Between the wing's root and its first control surface, a short length of trailing edge is fixed. Something has to hold the covering's rear edge straight there.

Distances are spanwise from the aircraft's centreline:

- Root rib, 3 mm thick, from 255 to 258 mm.
- Next rib, 3 mm thick, from 323.5 to 326.5 mm.
- Both ribs may be notched from below to take the part.
- The trailing edge is swept back 17.5° in plan. The wing is 2.3 mm thick at that edge and thickens forward by about 0.22 mm per millimetre.
- The underside is flat. Polyester film, 0.05 mm, is ironed to it and shrunk, and pulls forward on the edge.

The part has to lie flush with the underside and suit either wing. Four are needed a year.

Shrunk film pulls the edge forward between two ribs 65 mm apart, so the part works as a small beam lying flat. Its width resists that pull and its thickness hardly matters, which suits the thin tail of the wing.

I use 2 mm cedar, just within the 2.3 mm available, and make it 22 mm wide. That is stiff in the plane of the film and gives the iron a broad land. The strip runs from the root rib's inboard face to the far face of the next rib, so both ribs lie on it over their whole thickness and are glued there. Its ends are cut streamwise and its long edges follow the 17.5° sweep, so it is a plain parallelogram, cut by laser. With no features on either face, it is turned over for the other wing.

CAD program (CadQuery, mm):

```python
"""Stub strip, drawn flat about z = 0 as it lies in the right wing.

The origin is on the trailing edge, 255 mm from the aircraft's centreline; x runs outboard along that edge, y forward and z down."""

import cadquery as cq
from math import radians, tan

HALF_SPAN = 1500
ROOT_X = 255
ROOT_CHORD, TIP_CHORD = 556, 385
SWEEP = 21
APEX_Z = 200
SECTION = [(ROOT_CHORD, -69, TIP_CHORD, 0), (17, -19, 11, 18), (-8, -1, -6, 11), (19, 23, 17, 60), (45, 34, 51, 95), (76, 40, 87, 160), (115, 41.5, 116, 160),
           (160, 37.5, 138, 210), (215, 29, 155, 220), (275, 16.5, 170, 200), (344, -2, 184, 270), (ROOT_CHORD, -68, TIP_CHORD, 0)]
GLUE = 0.05
RIB_T = 3
THIN_T = 2
TAIL_T, TAIL_STRIP = 2.3, 22  # the fixed trailing edge's thickness, and the width of its strip
STUB_X = 325
X, Y, Z = cq.Vector(1, 0, 0), cq.Vector(0, 1, 0), cq.Vector(0, 0, 1)


def station(x):
    return cq.Plane((x, 0, 0), Y, X)


def offset(plane, d):
    return cq.Plane(plane.origin + plane.zDir * d, plane.xDir, plane.zDir)


def flipped(plane):
    return cq.Plane(plane.origin, plane.xDir, plane.zDir * -1)


def upright(a, b):
    """Upright plane through two points of the plan, a inboard of b; it faces aft."""
    return cq.Plane((a.x, a.y, 0), normal=(a.y - b.y, b.x - a.x, 0))


def meet(*planes):
    (a, b, c), d = [p.zDir for p in planes], [p.zDir.dot(p.origin) for p in planes]
    return (b.cross(c) * d[0] + c.cross(a) * d[1] + a.cross(b) * d[2]) * (1 / a.dot(b.cross(c)))


def laid(plane, near, along):
    """The same plane with its origin next to near and its x toward along."""
    n = plane.zDir
    return cq.Plane(near - n * n.dot(near - plane.origin), along - n * n.dot(along), n)


def tip_height(k, nose=2):
    if k == nose:
        return SECTION[k][1]
    near = k + (1 if k < nose else -1)
    (y0, z0, tip0, _), (y1, z1, tip1, _) = SECTION[near], SECTION[k]
    return tip_height(near) + (tip1 - tip0) * (z1 - z0) / (y1 - y0)


CORNERS = [cq.Vector(0, y, APEX_Z + z) for y, z, _, _ in SECTION]
RULES = [(cq.Vector(HALF_SPAN, HALF_SPAN * tan(radians(SWEEP)) + row[2], APEX_Z + tip_height(k)) - CORNERS[k]).normalized() for k, row in enumerate(SECTION)]
FACETS = [cq.Plane(a, rule, rule.cross(b - a)) for a, b, rule in zip(CORNERS, CORNERS[1:], RULES)]
BOTTOM, TOP = FACETS[0], FACETS[-1]
TAIL = upright(*[meet(TOP, offset(BOTTOM, -TAIL_T), station(x)) for x in (0, STUB_X)])


def inset(bound, on, t):
    """A square-cut edge on a sheet t thick clears a slanted bound at the nearer of its two faces."""
    return offset(bound, -abs(bound.zDir.dot(on.zDir)) * t / 2)


def region(on, t, *bounds):
    """Corners of what lies within the bounds, taken in order around it, for a sheet t thick on that plane."""
    edges = [inset(b, on, t) for b in bounds]
    points = [on.toLocalCoords(meet(on, p, q)) for p, q in zip(edges, edges[1:] + edges[:1])]
    return [(p.x, p.y) for p in points]


TAIL_PLANE = laid(offset(BOTTOM, -THIN_T / 2), meet(TAIL, BOTTOM, station(ROOT_X)), TAIL.zDir.cross(Z))
x0 = ROOT_X + GLUE
x1 = STUB_X + RIB_T / 2

outline = region(TAIL_PLANE, THIN_T, TAIL, flipped(station(x0)), flipped(offset(TAIL, -TAIL_STRIP)), station(x1))
result = cq.Workplane("XY").polyline(outline).close().extrude(THIN_T / 2, both=True)
```
